This is the end piece of a rail cart's axle. It carries one wheel and one bearing, and the rest of the axle holds its inner end. Distances run from that inner end.

- A tube with a 100 mm bore is shrunk on over the first 140 mm.
- The wheel's hub has a 90 H7 bore and occupies 370 to 485 mm. It is pressed on, with a key 25 x 14 x 90 for up to 1.9 kN m.
- An 80 mm lip seal runs at about 500 mm.
- A roller bearing, 70 bore and 31 wide, begins at 517 mm. A plate on three M10 screws, on a 40 mm circle, clamps its inner ring.
- The rail pushes up with 53 kN at 430 mm; the bearing's middle is at 532. The load reverses with every turn.
- Wheel, seal and bearing go on from the outer end, and wheel and bearing each need a shoulder.
- 60 a year.

The load reverses at every turn, so the steel is 42CrMo4, bought hardened and tempered, then turned and ground. The stub is 547.5 mm long.

The diameters fall toward the outer end: 100.08 for the shrink fit, 99.96, 90.08 for the wheel, 80 for the seal and 70.02 for the bearing. These are the drawn sizes: the 0.08 is the mean grip of H7/t6, and both seats are ground to t6, 0.091 to 0.113 over. Wheel, seal and bearing slide on from that end, and wheel and bearing each get a shoulder of about 5 mm.

The moment is 53 kN x 102 mm = 5.4 kN m. It bends the 90 mm wheel seat with 76 MPa and the 100 mm part with 55. At the tube's mouth the diameter drops by only 0.12 mm, because a real shoulder there would add a notch where the tube already grips.

The inner corners at 370, 484 and 517 mm each have a radius of 0.8 mm, which clears the 1 mm chamfer in the wheel's bore and the bearing's 1.5 mm corner. At the wheel's shoulder the peak is then about 2.9 x 76 = 220 MPa, against some 300 that this steel bears in reversal at this size. An almost sharp corner, of 0.2 mm, would bring it to more than 4 x 76 = 300 MPa, and with a load that reverses at every turn a crack could start there.

The shaft ends half a millimetre inside the bearing's face, so the end plate clamps the ring and not the shaft. The keyway is 9 mm deep with round ends, and the M10 threads are 20 mm deep.

The part in CadQuery (millimetres):

```python
"""Axle stub."""

import math
import cadquery as cq

PITCH = {3: 0.5, 4: 0.7, 5: 0.8, 6: 1, 8: 1.25, 10: 1.5, 12: 1.75, 16: 2, 20: 2.5}
WHEEL_Y = 565
WHEEL_W = 115
WHEEL_BORE, SHRINK = 90, 0.08  # H7/t6
WHEEL_KEY = (25, 14, 90, 9)
GEAR_KEY = (28, 16, 90, 10)
TUBE_Y = 335
STUB_D = 100
SPIGOT = 140
STUB_Y = TUBE_Y - SPIGOT
SPACER = 30
SEAL_D = 80
BEARING = (70, 125, 31)
BEARING_Y = 712
END_PCD = 40
CORNER_R = 0.8  # at the foot of each shoulder; clears the wheel's 1 mm bore chamfer and the bearing's corner
REDUCER_Y = WHEEL_Y - SPACER
Y = (0, 1, 0)
Z = (0, 0, 1)


def ring_of(pcd, count, start=0):
    return [(pcd / 2 * math.cos(a), pcd / 2 * math.sin(a)) for a in (math.radians(start + 360 * k / count) for k in range(count))]


def turned(profile):
    """A solid of revolution about z through the points (radius, z)."""
    return cq.Workplane("XZ").polyline(profile).close().revolve(360, (0, 0, 0), (0, 1, 0))


def tapped(d, depth):
    """The room of a blind tapped hole that goes down from z = 0; the drill goes three pitches deeper."""
    core, floor = (d - PITCH[d]) / 2, -depth - 3 * PITCH[d]
    return turned([(0, 0), (d / 2, 0), (d / 2, -depth), (core, -depth), (core, floor), (0, floor)])


def keyseat(key, d, z):
    """The room of a parallel key in a shaft along z, on its +y side."""
    width, height, length, depth = key
    return cq.Workplane(cq.Plane((0, d / 2 - depth, z), Z, Y)).slot2D(length, width).extrude(height)


STUB_STEPS = [  # diameter, and where it ends, from the stub's inner end
    (STUB_D + SHRINK, SPIGOT), (STUB_D - 0.04, WHEEL_Y - STUB_Y),  # no shoulder at the tube's mouth, where it bends with 55 MPa at most
    (WHEEL_BORE + SHRINK, WHEEL_Y + WHEEL_W - 1 - STUB_Y), (SEAL_D, BEARING_Y - STUB_Y), (BEARING[0] + 0.02, BEARING_Y + BEARING[2] - 0.5 - STUB_Y)]
STUB_L, END_TAP = STUB_STEPS[-1][1], 20
WHEEL_KEY_Z, GEAR_KEY_Z = WHEEL_Y + WHEEL_W / 2 - STUB_Y, REDUCER_Y - 70 - STUB_Y


def stub_profile(steps=STUB_STEPS):
    """Every step has a lead-in of 0.5 by 1 on the side that its hub comes from."""
    points, start = [], 0
    for k, (d, end) in enumerate(steps):
        points += [(d / 2 - 0.5, start), (d / 2, start + 1)] if k == 0 else [(d / 2, start)]
        points += [(d / 2, end - 1), (d / 2 - 0.5, end)] if k else [(d / 2, end)]
        start = end
    return points


driven = False

corners = [(d / 2, end) for (_, end), (d, _) in zip(STUB_STEPS[1:], STUB_STEPS[2:])]  # radius, z
stub = (
    turned([(0, 0), *stub_profile(), (0, STUB_L)])
    .edges("%CIRCLE")
    .filter(lambda e: any(abs(e.radius() - r) + abs(e.Center().z - z) < 0.1 for r, z in corners))
    .fillet(CORNER_R)
    .cut(keyseat(WHEEL_KEY, WHEEL_BORE, WHEEL_KEY_Z))
)
if driven:
    stub = stub.cut(keyseat(GEAR_KEY, STUB_D, GEAR_KEY_Z))
for x, y in ring_of(END_PCD, 3, 90):
    stub = stub.cut(tapped(10, END_TAP).translate((x, y, STUB_L)))

result = stub
```
